Design the cover that closes the battery bay in the belly of a robotic mower and carries the 0.8 kg pack. The datum is the middle of the bay's opening, 66 mm long by 160 wide, in a flat face 75 mm above the ground. The flat runs from 55 mm behind the datum to 72 ahead, and 114 to each side. Blind holes of 2.75 mm for thread-forming screws lie at 44.5 ahead and 40 behind, both 98 to each side, and on the centreline at 52 ahead and 45 behind. A foam seal, 75.4 by 175.4 by 4.5 mm and centred 1 mm ahead, has to end up 3 mm thick. The tail can touch down on ramps and kerbs; keep everything 50 mm off level ground. It gets hosed, and owners open it themselves. Yearly need: 60,000.

The hatch is wet, knocked and screwed down many times, so I mould it in glass-filled PP, which is tough, takes up hardly any water and costs little at this volume.

It is a 3 mm plate, 216 mm wide and about 115 long, which stays inside the flat. The seal needs 3 mm of depth, so the middle is dished downward: a recess of 76 by 176 mm, 3 mm deep, with a floor 2.8 mm thick below it. The plate's rim then closes solidly on the face and fixes the squeeze at 1.5 mm.

Six 3.9 mm holes match the bosses, each with a low collar round the screw's head. Along the back edge stand eight skids. The inner six reach 17 mm below the face, 58 mm above the ground, so they touch before the dish, which is 11 mm higher. A shallow field in the dish takes the rating plate.

CAD program (FreeCAD, mm):

```python
"""Battery hatch, as it sits on the robot: x is forward, y to the left, z up from the ground.
The brief's datum, the middle of the bay's opening, lies at (-64, 0, 75)."""

import math
import FreeCAD as App
import Part
from FreeCAD import Vector

WALL = 3
ST35_CLEAR = 3.9  # clearance hole of a thread-forming screw
HEM_Z = 69
SUMP_Z = 75
BAY_X = (-97, -31)
BAY_Y = 80
HATCH_SCREWS = [(-19.5, 98), (-104, 98), (-12, 0), (-109, 0)]


def both(places):
    """The places, and their mirror images on the robot's other side."""
    return [*places, *[(x, -y) for x, y in places if y]]


def rect(x0, x1, y0, y1, radius=0):
    """Corners (x, y, radius) of a rectangle."""
    return [(x0, y0, radius), (x1, y0, radius), (x1, y1, radius), (x0, y1, radius)]


def mirrored(half):
    """Corners of an outline from those of its left half, nose first."""
    return [*half, *[(x, -y, radius) for x, y, radius in half[::-1] if y]]


def sides(corners, z):
    """The wire of lines and arcs through corners (x, y, radius) at height z."""
    points, ends, edges = [Vector(c[0], c[1], z) for c in corners], [], []
    for k, point in enumerate(points):
        radius = corners[k][2]
        come = (point - points[k - 1]).normalize()
        go = (points[(k + 1) % len(points)] - point).normalize()
        turn = come.getAngle(go)
        leg = radius * math.tan(turn / 2)
        crest = radius * math.tan(turn / 4) / 2 / math.cos(turn / 2)
        ends.append((point - come * leg, point + (go - come) * crest, point + go * leg, radius))
    for here, there in zip(ends, ends[1:] + ends[:1]):
        if here[3]:
            edges.append(Part.Arc(here[0], here[1], here[2]).toShape())
        edges.append(Part.LineSegment(here[2], there[0]).toShape())
    return Part.Wire(edges)


def stack(*levels):
    """A solid through outlines, each given as (corners, z)."""
    return Part.makeLoft([sides(*level) for level in levels], True, True)


def pad(corners, z0, z1):
    """An outline raised from z0 to z1."""
    return Part.Face(sides(corners, z0)).extrude(Vector(0, 0, z1 - z0))


def post(d, x, y, z0, z1):
    """A round post, d across, from z0 up to z1."""
    return Part.makeCylinder(d / 2, z1 - z0, Vector(x, y, z0))


def hatch_dish(grow=0):
    return rect(BAY_X[0] - 4 - grow, BAY_X[1] + 6 + grow, -BAY_Y - 8 - grow, BAY_Y + 8 + grow, 5 + grow)


def make_battery_hatch():
    low = SUMP_Z - WALL
    plate = pad(mirrored([(-3, 0, 200), (-11, 108, 10), (-114, 108, 12), (-119, 0, 200)]), low, SUMP_Z)
    solids = [stack((hatch_dish(1.2), HEM_Z + 0.2), (hatch_dish(4), low))]
    for y in range(-84, 85, 24):  # skids that keep the tail off the ground
        solids.append(stack(
            (rect(-116 + abs(y) / 30, -110, y - 0.9, y + 0.9), 58 + 4 * (abs(y) > 70)),
            (rect(-116.5 + abs(y) / 30, -96, y - 1.2, y + 1.2), HEM_Z + 4),
        ))

    cuts = [
        stack((hatch_dish(), low), (hatch_dish(1.5), SUMP_Z)),
        pad(rect(BAY_X[0] + 6, BAY_X[1] - 2, -BAY_Y, BAY_Y, 2), HEM_Z, HEM_Z + 0.5),  # a field for the rating plate
    ]
    for x, y in both(HATCH_SCREWS):
        solids.append(post(11.4, x, y, low - 1.5, low))
        cuts.append(post(8.6, x, y, HEM_Z, low))
        cuts.append(post(ST35_CLEAR, x, y, low, SUMP_Z))

    hatch = plate.multiFuse(solids).removeSplitter()
    for tool in cuts:
        hatch = hatch.cut(tool)
    return hatch.removeSplitter()


result = make_battery_hatch()
Part.show(result)
```
